Front of a small contactor in a dusty 40 °C cabinet. Origin: centre of the face; x across, y rearward, z up, mm.
- Housing: front at y 0.8, room 45 x 45.6. Side recesses 1.05 deep, 16.6 high to y 10, 10.1 to y 15.8; catch edges at y 12.5, 0.65 deep.
- Five bays, 7.5 wide at 8.6 pitch; wires enter behind y 10. Bay walls are notched 10.1 high to y 2.5; right of x 0, 8.2 to y 4.
- M3 screws at z ±16.3 (±16.9 at x 17.2), heads 5.6 wide, rounded 1.3, fronts at y 10.2. Keep them captive: 6 mm lift at most. A clamp plate, 6.9 wide and 6 high, rises with each. Cross walls in the bays, 3.2 to 4.4 from the screws' axes toward the middle, reach forward to y 5.5.
- Indicator 4.6 x 4.4, front at y 1.3, slides from x 9.6 to 6.6, always visible.
- Removable marker, 16.8 x 7.8, at x -11.5; clips ±5 from there catch at y 7.45.
- Openings for add-on blocks, as x, z, width x height: -17.2 and 8.6, 7.4, 3.5 x 3.5; 0, 7.2, 3.6 x 3.1; ±8.6, -8.1, 2.7 x 3.6; -1.3, -7.6, 3.6 x 2.5; 18.6, ±10.9, 2.1 x 2.6; 19.1, ±4.8, 3.7 x 1.7. The blocks also grip the housing's sides in recesses 0.4 deep, at z ±9.2 to ±12; keep the way to these open.
- IP20, 400 V; 300,000 a year.

The cover has to let a screwdriver in while keeping fingers out and screws captive. At 300,000 a year it is injection moulded. Unfilled PA6 V0 suits the snaps and resists flame beside live terminals.

Each driver hole tapers from 5.8 to 5.1 mm through a block that ends at y 5.4. The 5.6 mm head can't pass, and stops there after about 5.4 mm of lift, inside the 6 mm allowed. Guards reach back to y 10, which closes each bay's end down to the wire opening.

Two stepped side tabs, 1 mm thick, carry barbs that catch by 0.55 mm. Over 10.3 mm of free length that strains them 1.5 x 1 x 0.55 / 10.3² = 0.8 %. A spine 1.5 mm deep in the wall notches stiffens the 0.8 mm face.

The window is 10.1 mm wide, so the indicator shows in both positions. The marker's pocket has a notch at one end for prising it out. Ten rectangular openings serve the add-on blocks.

The part in build123d (millimetres):

```python
"""Cover."""

from build123d import *

WIDTH = 45
SIDE_X = WIDTH / 2
DRAFT = 0.5
PLAY = 0.2
SIDES = (1, -1)
PITCH = 8.6
BAY_W = 7.5
BAYS = [PITCH * i for i in range(-2, 3)]
POLES, COIL_X = BAYS[:4], BAYS[4]
ROW_Z, COIL_ROW_Z = 16.3, 16.9
ROWS = [(POLES, ROW_Z), ([COIL_X], COIL_ROW_Z)]
TERMINALS = [(x, s * row) for s in SIDES for xs, row in ROWS for x in xs]
DRIVER_D = 5.8
ROOM_HALF = 3.2
CROSS_WALL = 4.4
COVER_Z, COVER_T, SPINE_Y, BLOCK_Y, TAB_T = 22.7, 0.8, 2.3, 5.4, 1
TAB_STEPS = [(9.8, 16.2), (15.6, 9.7)]  # length, height
CATCH_Y = 12.6
CATCH_L = 1.6
CATCH_H = 6
MARKER_X, MARKER_W, MARKER_H, MARKER_Y = -11.5, 17, 8, 1.4
CLIP_X = 5
CLIP_Y = 8
CLIP_W = 2
CLIP_T = 0.8
SIGHT_X, SIGHT_W, SIGHT_H, SIGHT_Y, LEDGE_W = 7.2, 10.1, 5.8, 3, 1.8
GRIP_Z = 10.6
GRIP_H = 2.8
GRIP_DEPTH = 0.4
BLOCK_W, GUARD_Y = BAY_W - 0.3, 10
OPENINGS = [  # x, z, width, height
    (BAYS[0], 7.4, 3.5, 3.5), (BAYS[2], 7.2, 3.6, 3.1), (BAYS[3], 7.4, 3.5, 3.5),
    (BAYS[1], -8.1, 2.7, 3.6), (-1.3, -7.6, 3.6, 2.5), (BAYS[3], -8.1, 2.7, 3.6),
    *[(18.6, s * 10.9, 2.1, 2.6) for s in SIDES], *[(19.1, s * 4.8, 3.7, 1.7) for s in SIDES]]


def at_y(y):
    """A plane that faces the front, y behind the cover's face."""
    return Plane.XZ.offset(-y)


def drafted(part, amount, mode=Mode.ADD, angle=DRAFT):
    """Extrudes the open sketch with mould draft, narrowing away from its plane."""
    plane = part.pending_face_planes[0]
    prisms = extrude(amount=amount, mode=Mode.PRIVATE).solids()
    add([p.draft(p.faces().filter_by(plane, reverse=True), plane, angle if amount > 0 else -angle)
         for p in prisms], mode=mode)


def patches(xs, width, z0, z1, sides=SIDES, mode=Mode.ADD):
    """Sketches a rectangle from z0 to z1 at each x, above and below the middle."""
    with Locations([(x, s * (z0 + z1) / 2) for x in xs for s in sides]):
        Rectangle(width, z1 - z0, mode=mode)


def corners(x0, x1, z0, z1, sides=SIDES, mode=Mode.ADD):
    """Sketches a rectangle and its mirror images left and right, above and below."""
    patches([s * (x0 + x1) / 2 for s in SIDES], x1 - x0, z0, z1, sides, mode)


def band(x0, x1, height, mode=Mode.ADD):
    """Sketches a rectangle from x0 to x1 astride the middle."""
    with Locations(((x0 + x1) / 2, 0)):
        Rectangle(abs(x1 - x0), height, mode=mode)


with BuildPart() as cover:
    with BuildSketch(at_y(0)):
        Rectangle(WIDTH, 2 * COVER_Z)
        corners(SIDE_X - GRIP_DEPTH, SIDE_X, TAB_STEPS[0][1] / 2, GRIP_Z + GRIP_H / 2 + PLAY, mode=Mode.SUBTRACT)
    extrude(amount=-COVER_T)
    # Stepped side tabs, each with a barb inside
    for length, height in TAB_STEPS:
        with BuildSketch(at_y(COVER_T)):
            corners(SIDE_X - TAB_T, SIDE_X, 0, height / 2)
        drafted(cover, COVER_T - length)
        fillet(cover.edges().filter_by(Axis.X).group_by(Axis.Y)[-1], 0.5)
    with BuildSketch():
        x = SIDE_X - TAB_T + PLAY
        Polygon((x, CATCH_Y), (x, CATCH_Y + CATCH_L), (x - 0.8, CATCH_Y + 0.3), (x - 0.8, CATCH_Y), align=None)
        mirror(about=Plane.YZ)
    extrude(amount=CATCH_H / 2, both=True)
    # Spine and window frame
    with BuildSketch(at_y(COVER_T)):
        Rectangle(WIDTH - TAB_T, TAB_STEPS[1][1])
        band(MARKER_X + MARKER_W / 2 + 2, SIGHT_X - SIGHT_W / 2 - 1, MARKER_H, Mode.SUBTRACT)
        band(COIL_X - BAY_W / 2, SIDE_X - TAB_T, SIGHT_H, Mode.SUBTRACT)
    extrude(amount=COVER_T - SPINE_Y)
    with BuildSketch(at_y(SPINE_Y)):
        with Locations((SIGHT_X, 0)):
            Rectangle(SIGHT_W + 2, SIGHT_H + 2)
    extrude(amount=SPINE_Y - SIGHT_Y - COVER_T)
    # A guide block and a ribbed finger guard for each terminal
    for xs, row in ROWS:
        with BuildSketch(at_y(COVER_T)):
            patches(xs, BLOCK_W, row - CROSS_WALL + 0.4, row + BLOCK_W / 2)
        drafted(cover, COVER_T - BLOCK_Y)
        with BuildSketch(at_y(COVER_T)):
            patches(xs, BLOCK_W, COVER_Z - 1, COVER_Z)
            patches(xs, COVER_T, row + ROOM_HALF, COVER_Z)
        drafted(cover, COVER_T - GUARD_Y)
    # The holes pass a size 1 screwdriver, and narrow to less than a screw's head
    with BuildSketch(at_y(0)):
        with Locations(TERMINALS):
            Circle(DRIVER_D / 2)
    drafted(cover, -BLOCK_Y, Mode.SUBTRACT, 3.5)
    # Accessory openings and indicator window
    with BuildSketch(at_y(0)):
        for x, z, width, height in OPENINGS:
            with Locations((x, z)):
                Rectangle(width, height)
        band(SIGHT_X - SIGHT_W / 2, SIGHT_X + SIGHT_W / 2, SIGHT_H)
    drafted(cover, -SIGHT_Y, Mode.SUBTRACT)
    with BuildSketch(at_y(SIGHT_Y)):
        band(SIGHT_X - SIGHT_W / 2 + LEDGE_W, SIGHT_X + SIGHT_W / 2, SIGHT_H)
    extrude(amount=-COVER_T, mode=Mode.SUBTRACT)
    # Marker pocket with its pry notch, and a hole and catch wall for each of the marker's clips
    with BuildSketch(at_y(0)):
        band(MARKER_X - MARKER_W / 2, MARKER_X + MARKER_W / 2, MARKER_H)
        band(MARKER_X, MARKER_X + MARKER_W / 2 + 1, MARKER_H - 2)
    extrude(amount=-MARKER_Y, mode=Mode.SUBTRACT)
    clips = [MARKER_X + s * CLIP_X for s in SIDES]
    with BuildSketch(at_y(MARKER_Y)):
        patches(clips, CLIP_W + 2 * PLAY, MARKER_H / 2 - 2 * CLIP_T, MARKER_H / 2)
    extrude(amount=MARKER_Y - SPINE_Y, mode=Mode.SUBTRACT)
    with BuildSketch(at_y(SPINE_Y)):
        patches(clips, CLIP_W + 2 * PLAY, MARKER_H / 2, TAB_STEPS[1][1] / 2)
    drafted(cover, SPINE_Y - CLIP_Y + 0.55)

result = cover.part
```
